Background: a satellite receiver steers a line-marking robot, so its short mast must stand upright without wobble. This part holds the foot of the mast.

Requirements, from the top of the carrying plate and the mast's axis:
1. The mast is a round pole, 24.96 in diameter and standing on the plate. It can be removed.
2. A mounting block 55 square sits on the pole from 120 upward.
3. The plate is 84 × 72, with M5 threads at ±26 across and ±10 fore and aft. Screw heads are 8.5 in diameter.
4. A knock of 100 N may act sideways at 161 high.
5. Play in the fit may let the receiver move by at most 0.1 either way at that height.
6. Rain and sun; 200 a year.

Play decides the height. The bore is reamed to 25.00, so the pole has 0.04 of clearance. Over 73 of height, that lets a point at 161 move by 0.02 + 0.04 × 88 / 73 = 0.07 either way. Two M5 set screws, at 25 and 58 high, then press the pole against the opposite wall and take up even that.

The sleeve is 36 outside, a 5.5 wall for the set screws' threads. A flange 70 across and 6 thick takes the four screws. Their heads clear the sleeve by 5.6.

The 100 N knock tips the flange with 16 N m, about 140 N on the most loaded screw.

Turning it from one 6061-T6 bar keeps bore and flange square to each other; a welded flange could pull the bore out of true. It is powder coated with the bore masked.

CAD program (CadQuery, mm):

```python
"""Mast socket."""

import cadquery as cq

MAST_SCREWS = (52, 20)
SOCKET_D, SOCKET_H, SOCKET_FLANGE_D, SOCKET_FLANGE_T, SOCKET_SET_Z = 36, 73, 70, 6, (25, 58)
POLE_D = 25

flange = (
    cq.Workplane("XY")
    .circle(SOCKET_FLANGE_D / 2)
    .extrude(SOCKET_FLANGE_T)
    .edges("%CIRCLE")
    .chamfer(0.5)
    .faces(">Z")
    .workplane(origin=(0, 0, SOCKET_FLANGE_T))
    .rarray(*MAST_SCREWS, 2, 2)
    .hole(5.5)
)

tube = cq.Workplane("XY").circle(SOCKET_D / 2).extrude(SOCKET_H).faces(">Z").edges().chamfer(1)

set_screws = (
    cq.Workplane("XZ")
    .pushPoints([(0, z) for z in SOCKET_SET_Z])
    .circle(5 / 2)  # M5
    .extrude(-SOCKET_D)
)

socket = (
    flange.union(tube)
    .faces(">Z")
    .workplane(origin=(0, 0, SOCKET_H))
    .hole(POLE_D)
    .faces(">Z")
    .edges(cq.selectors.RadiusNthSelector(0))
    .chamfer(0.5)
    .cut(set_screws)
)

result = socket
```
